To tighten a drill press vise, the user turns its screw with a loose hand bar that slides through an 11.2 mm cross hole in the screw's 27 mm head. A hand pushes with 150 N at the bar's end. The screw needs at least 16 Nm, but much more than 20 Nm could overload the pin that draws the jaw back. A knob at each end, with an M6 stud 10 mm long, is screwed in with thread lock and keeps the bar in the head. The bar is handled with oily gloves and lies among chips. We build 4,000 vises a year, with one bar each.

The torque sets the length. With one knob against the head, a 146 mm bar reaches 146 - 13.5 = 132.5 mm from the screw axis, and 150 N gives 19.9 Nm. That is above the 16 Nm needed and within the 20 Nm limit.

The bar is bright drawn C45 rod, 11 mm in diameter, so its outside needs no turning. It has 0.2 mm of play in the cross hole. Bending is worst where it leaves the head: 150 N x 119 mm / 131 mm³ = 137 MPa, well within C45.

Each end is faced and tapped M6, 12 mm deep for the 10 mm stud, in a hole drilled to 15 mm. An 8 mm countersink clears the start of the thread, so the knob seats on the bar's end. Chrome plating keeps rust off and wipes clean.

CAD program (FreeCAD, mm):

```python
"""Tommy bar."""

import FreeCAD as App
import Part
from FreeCAD import Vector

BAR_D = 11
BAR_L = 146
STUD_D = 6
STUD_CORE = 5
BAR_THREAD, BAR_DRILL, BAR_SINK_D = 12, 15, 8

bar = Part.makeCylinder(BAR_D / 2, BAR_L)

# Tapped for the knobs, which go in with thread lock
for end, inward in ((Vector(0, 0, 0), Vector(0, 0, 1)), (Vector(0, 0, BAR_L), Vector(0, 0, -1))):
    bar = bar.cut(Part.makeCylinder(STUD_D / 2, BAR_THREAD, end, inward))
    # 90 degree countersink, as deep as its radius
    bar = bar.cut(Part.makeCone(BAR_SINK_D / 2, 0, BAR_SINK_D / 2, end, inward))
    bar = bar.cut(Part.makeCylinder(STUD_CORE / 2, BAR_DRILL, end, inward))

result = bar
Part.show(result)
```
